We need the moving half of a folding-arm lock on a drone, 4,000 a year (eight an aircraft). Measure along the arm from its hinge pin.

The arm is a 30 mm carbon tube. Open, it lies in a fixed half-round stub, which covers one side to 2 mm past the tube's mid-plane. Your part covers the other side and completes the round.

A hand-turned sleeve with an internal M43 x 4 right-hand thread closes over both. Its plain bore is 38.8 mm. Inside, a cone fits a barrel of 38.6 mm at 52 mm, falling to 34 mm at 75 mm. The stub's thread ridges have their middles at 37, 41 and 45 mm, and yours must continue the same helix.

The tube has a metal core with an M3 thread at 41 mm, facing you. Stay between 22 and 75 mm. The joint carries 36.5 N m of bending in flight, in dust and spray.

The sleeve must run from stub to shoe as if on one screw. The shoe's ridges therefore sit half a pitch from the stub's, at 35, 39, 43 and 47 mm, because its middle is half a turn away.

Each ridge is only about half a turn, so the part leaves a simple mould sideways, without an unscrewing core. PA6-GF30 is stiff enough for a thread that is turned by hand. The crests are 41.5 mm across and 0.6 mm wide, which leaves play for dirt in a 43 mm thread.

The shoe runs from 24 to 66 mm. Its barrel is 38.6 mm across, 4.3 mm thick over the tube, and follows the sleeve's cone from 52 mm. Its edges stop 0.3 mm short of the stub's lip, so the sleeve can draw the halves together.

One M3 screw at 41 mm holds it. The head sits in a pocket below the barrel's surface, so the sleeve passes over it.

The model, in build123d:

```python
"""Hinge shoe."""

import copy
import math
from build123d import *

ARM_D = 30
STUB_L = 75
STUB_ROOT = 38.6
STUB_TIP = 34
STUB_CONE = 52
STUB_LIP = 2
LOCK_PITCH = 4
LOCK_MID = 41
LOCK_FLANK = 30
CREST_D, CREST_W = 41.5, 0.6  # the ridges of stub and shoe have 0.38 of play on each flank of the sleeve's thread
SHOE_FROM, SHOE_TO, SHOE_SEAT, SHOE_HOLE = 24, 66, 17.5, 3.1
CUT = Mode.SUBTRACT
KEEP = Mode.INTERSECT


def tan(a):
    return math.tan(math.radians(a))


def outline(points, radius=0, plane=Plane.XY):
    """A sketch through the points, with rounded corners."""
    ahead = points[1:] + points[:1]
    if sum(a[0] * b[1] - a[1] * b[0] for a, b in zip(points, ahead)) < 0:
        return outline(points[::-1], radius, plane)
    face = Face(Wire.make_polygon(points))
    corners = [Vector(b) for a, b, c in zip(points[-1:] + points, points, ahead) if (Vector(b) - Vector(a)).get_angle(Vector(c) - Vector(b)) > 0.5]
    if radius:
        face = face.fillet_2d(radius, [v for v in face.vertices() if any((Vector(v) - p).length < 0.01 for p in corners)])
    return plane * face


def oblong(x0, x1, y0, y1, radius=0, plane=Plane.XY):
    return outline([(x0, y0), (x1, y0), (x1, y1), (x0, y1)], radius, plane)


def block(x0, x1, y0, y1, z0, z1):
    return Solid.make_box(x1 - x0, y1 - y0, z1 - z0, Plane((x0, y0, z0)))


def rod(d, a, b, far_d=None):
    """A cylinder, or a cone, from point to point."""
    run = Vector(b) - Vector(a)
    plane = Plane(a, z_dir=run)
    return Solid.make_cone(d / 2, far_d / 2, run.length, plane) if far_d else Solid.make_cylinder(d / 2, run.length, plane)


def section(points):
    """A half section (radius, z), to revolve about Z."""
    return outline(points, plane=Plane.XZ)


def pattern(feature, places):
    return [place * copy.deepcopy(feature) for place in places]


def facing(at, way, x=None):
    """A place whose z points that way."""
    return Plane(at, x_dir=x, z_dir=way).location


def thread_ridge(turn=200):
    """A piece of the lock's helix about z, with its middle on +x."""
    r, root = CREST_D / 2, STUB_ROOT / 2 - 0.5
    foot = CREST_W / 2 + (r - root) * tan(LOCK_FLANK)
    helix = Edge.make_helix(LOCK_PITCH, LOCK_PITCH * turn / 360, r)
    ridge = Solid.sweep(section([(root, -foot), (r, -CREST_W / 2), (r, CREST_W / 2), (root, foot)]), Wire([helix]), is_frenet=True)
    return Pos(0, 0, -LOCK_PITCH * turn / 720) * Rot(0, 0, -turn / 2) * ridge


def lock_barrel(start, end, side, ridges):
    """The threaded and tapered barrel that the sleeve grips, about x: the stub is its -y side, the shoe its +y side. Each carries half turns of one helix."""
    root = STUB_ROOT / 2
    tip = root - (STUB_ROOT - STUB_TIP) / 2 * (end - STUB_CONE) / (STUB_L - STUB_CONE)
    with BuildPart() as barrel:
        revolve(outline([(start, 0), (start, -side * root), (STUB_CONE, -side * root), (end, -side * tip), (end, 0)]), Axis.X)
        if ridges:
            add(pattern(thread_ridge(), [facing((x, 0, 0), (1, 0, 0), (0, side, 0)) for x in ridges]))
        add(block(start - 1, end + 1, *((STUB_LIP, 30) if side < 0 else (-30, STUB_LIP + 0.3)), -30, 30), mode=CUT)
    return barrel.part


with BuildPart() as shoe:
    add(lock_barrel(SHOE_FROM, SHOE_TO, 1, [LOCK_MID + k * LOCK_PITCH for k in (-1.5, -0.5, 0.5, 1.5)]))
    add(rod(ARM_D, (0, 0, 0), (STUB_L, 0, 0)), mode=CUT)
    extrude(oblong(SHOE_FROM, SHOE_TO, -30, 30, plane=Plane.XZ.offset(-STUB_LIP)), 25, dir=(0, 1, 0), taper=2, mode=KEEP)
    add([rod(SHOE_HOLE, (LOCK_MID, 0, 0), (LOCK_MID, 30, 0)), rod(6.4, (LOCK_MID, SHOE_SEAT, 0), (LOCK_MID, 30, 0), 7.4)], mode=CUT)

result = shoe.part
```
